Titanium capsules are laser welded under a head that travels over them. This duct rides on the head and draws off the fume at the weld. All positions count from the laser's focus, which lies level with the capsule tops.

- A 38 mm hose cuff pushes on from above. The duct's upper end is 220 mm above the focus and 100 mm beside the vertical beam.
- A holder on the head, 2.3 mm thick, surrounds the duct at a height of 155 mm on that same vertical line.
- The extractor draws 80 m³/h. The air must move at 0.7 m/s or more at the focus.
- Stay at least 15 mm above the capsule tops and 15 mm clear of the beam. The optics barrel, 42 mm across, ends 120 mm above the focus.
- Hot fume and some spatter; wiped clean. Five a year.

Air speed falls quickly with distance, so the mouth has to come close and point at the weld. At 50 mm from the focus, 80 m³/h through a 35.1 mm bore gives about 0.0222 / (10 x 0.05² + 0.00097) = 0.86 m/s.

A single 45° bend does it. The tube drops straight for 88 mm, turns on a radius of 76.2 mm, twice its diameter, and runs 60 mm toward the focus. Cut square, the mouth's nearest rim is 22 mm above the capsules and 22 mm from the beam.

The upper straight is long enough for both neighbours. It passes through the holder, to which it is welded, and leaves 63 mm above it for the cuff. The tube is 38.1 x 1.5 mm in 304, which fits the hose directly, stands spatter and wipes clean. It weighs about 0.28 kg, which the head has to carry.

The part in CadQuery (millimetres):

```python
"""Fume pickup. The solid's origin is the middle of its upper end, with +Z up and +X toward the beam, so the focus lies at (100, 0, -220).

BEAM_AT, LENS_Z and PICKUP_TOP are places in the whole machine, and serve only to work out the two straights.
"""

import math
import cadquery as cq

BEAM_AT = (76, 505)
LENS_Z, FOCAL_LENGTH = 1140, 120
FOCUS = cq.Vector(*BEAM_AT, LENS_Z - FOCAL_LENGTH)
PICKUP_TUBE, PICKUP_BEND, PICKUP_STANDOFF, PICKUP_TOP = (38.1, 1.5), (45, 76.2), 50, 1240  # draws the fume off beside the focus
PICKUP_OFFSET = cq.Vector(math.cos(math.radians(35)), math.sin(math.radians(35)), 0) * -100
PICKUP_START = cq.Vector(*BEAM_AT, PICKUP_TOP) - PICKUP_OFFSET


def aimed_legs(start, bend, standoff):
    """The two straights of a tube that drops from start and bends toward the focus."""
    slope, aside = math.radians(bend[0]), math.hypot(FOCUS.x - start.x, FOCUS.y - start.y)
    back = bend[1] * math.tan(slope / 2)
    return start.z - FOCUS.z - aside / math.tan(slope) - back, aside / math.sin(slope) - back - standoff


PICKUP_LEGS = aimed_legs(PICKUP_START, PICKUP_BEND, PICKUP_STANDOFF)
section = PICKUP_TUBE
bend = PICKUP_BEND
legs = PICKUP_LEGS

(d, wall), (turn, radius) = section, bend
slope = math.radians(turn)
path = (
    cq.Workplane("XZ")
    .lineTo(0, -legs[0])
    .tangentArcPoint((radius * (1 - math.cos(slope)), -radius * math.sin(slope)), relative=True)
    .line(legs[1] * math.sin(slope), -legs[1] * math.cos(slope))
)

result = cq.Workplane("XY").circle(d / 2).circle(d / 2 - wall).sweep(path)
```
